- Joins a force sensor to a robot's tool flange; the two have different bolt circles.
- Datum: the tool axis, with 0° at one of the flange's threads; angles run anticlockwise, seen from the robot toward the sensor.
- Flange: four M6 threads, 10 deep, on a 50 mm circle; a centring recess 31.5 across and 6 deep; a 6 mm dowel at 135° on the same circle, standing 8 out.
- A 3 mm plate with a 31.8 hole lies between flange and mount.
- Sensor: 74 across, flat, with a centring recess 20 across and 2 deep. Its four M4 screws reach 6 mm past its face, on a 62 mm circle, at 22.5° and every 90° on.
- Load: 200 N and 8 N m.
- Every millimetre of height lengthens the tool, so keep it under 10 between plate and sensor.
- 1,000 a year.

The two bolt circles set the layout. The M4 threads lie 22.5° round from the M6 screws, which leaves about 5 mm of metal between a thread and the next head's pocket, so both sets fit in one disc.

It is 72 across and 7 thick: the M4 screws need 6 of that. The M6 heads must vanish below the sensor's face. Low heads, 4 high, sit in pockets 4.2 deep and leave 2.8 under them; ordinary 6 mm heads would leave less than 1.

Pilots centre both sides. The upper, 31.45 across, passes the plate and enters the flange by 4. The lower is 19.95 across and 1.8 high, so it doesn't touch the bottom of the sensor's recess. A 6.1 hole takes the dowel.

Turning 6061 from bar gives both pilots on one axis. The holes are milled and drilled. Only the rim is painted; pilots, flat faces and holes are masked. The pilots have 0.05 of play across, which a coat of 0.03 a side would more than fill, and paint between clamped faces creeps and slackens the screws.

The part in build123d (millimetres):

```python
"""Sensor mount."""

import math
from build123d import *

CLEARANCE = {2.5: 2.9, 3: 3.4, 4: 4.5, 5: 5.5, 6: 6.6, 8: 9}
HEAD = {2.5: 4.5, 3: 5.5, 4: 7, 5: 8.5, 6: 10, 8: 13}
LEAD_IN = 0.5
PILOT_PLAY = 0.025
BASE = (Align.CENTER, Align.CENTER, Align.MIN)
ISO_R = 25
ISO_RECESS = 31.5
ISO_DOWEL = 6
DOWEL_ANGLE = 135
CARRIER_T, MOUNT_R, MOUNT_T = 3, 36, 7
SENSOR_SCREW_R = 31
SENSOR_SCREW_TURN = 22.5
SENSOR_PILOT = 10
HEAD_SINK = 4.2


def polar(r, angle):
    return r * math.cos(math.radians(angle)), r * math.sin(math.radians(angle))


def circle_of(r, count, start=0):
    return [polar(r, start + 360 * k / count) for k in range(count)]


def edges_of(points, closed=True):
    """(start, end, centre) along a polygon. A third number breaks that corner: a chamfer if positive, a radius if negative."""
    stops = []
    for k, point in enumerate(points):
        here = Vector(point[:2])
        if len(point) == 2 or not closed and k in (0, len(points) - 1):
            stops.append((here, None))
            continue
        back, on = ((Vector(points[i % len(points)][:2]) - here).normalized() for i in (k - 1, k + 1))
        half, size = math.acos(back.dot(on)) / 2, point[2]
        leg = size if size > 0 else -size / math.tan(half)
        centre = None if size > 0 else here - (back + on).normalized() * size / math.sin(half)
        stops += [(here + back * leg, None), (here + on * leg, centre)]
    ends = stops[1:] + stops[:1] * closed
    return [(a, b, centre) for (a, _), (b, centre) in zip(stops, ends) if (b - a).length > 1e-6]


def outline(points, plane=Plane.XZ):
    """A closed sketch; on XZ it is the half section (radius, z) of a round piece."""
    with BuildSketch(plane) as sketch:
        with BuildLine():
            for a, b, centre in edges_of(points):
                if centre is None:
                    Line(a, b)
                else:
                    ThreePointArc(a, centre + ((a + b) / 2 - centre).normalized() * (a - centre).length, b)
        make_face()
    return sketch.sketch


SENSOR_HOLES = circle_of(SENSOR_SCREW_R, 4, SENSOR_SCREW_TURN)
MOUNT_OUTSIDE = [(SENSOR_PILOT - PILOT_PLAY, -1.8, LEAD_IN), (SENSOR_PILOT - PILOT_PLAY, 0), (MOUNT_R, 0, LEAD_IN), (MOUNT_R, MOUNT_T, LEAD_IN),
                 (ISO_RECESS / 2 - PILOT_PLAY, MOUNT_T), (ISO_RECESS / 2 - PILOT_PLAY, MOUNT_T + CARRIER_T + 4, LEAD_IN)]

with BuildPart() as piece:
    revolve(outline([(0, MOUNT_OUTSIDE[0][1]), *MOUNT_OUTSIDE, (0, MOUNT_OUTSIDE[-1][1])]), Axis.Z)
    with Locations(circle_of(ISO_R, 4)):
        Hole(CLEARANCE[6] / 2)
        Cylinder(HEAD[6] / 2 + 0.5, HEAD_SINK, align=BASE, mode=Mode.SUBTRACT)
    with Locations(polar(ISO_R, DOWEL_ANGLE)):
        Hole(ISO_DOWEL / 2 + 0.05)
    with Locations(SENSOR_HOLES):  # M4
        Hole(2)

result = piece.part
```
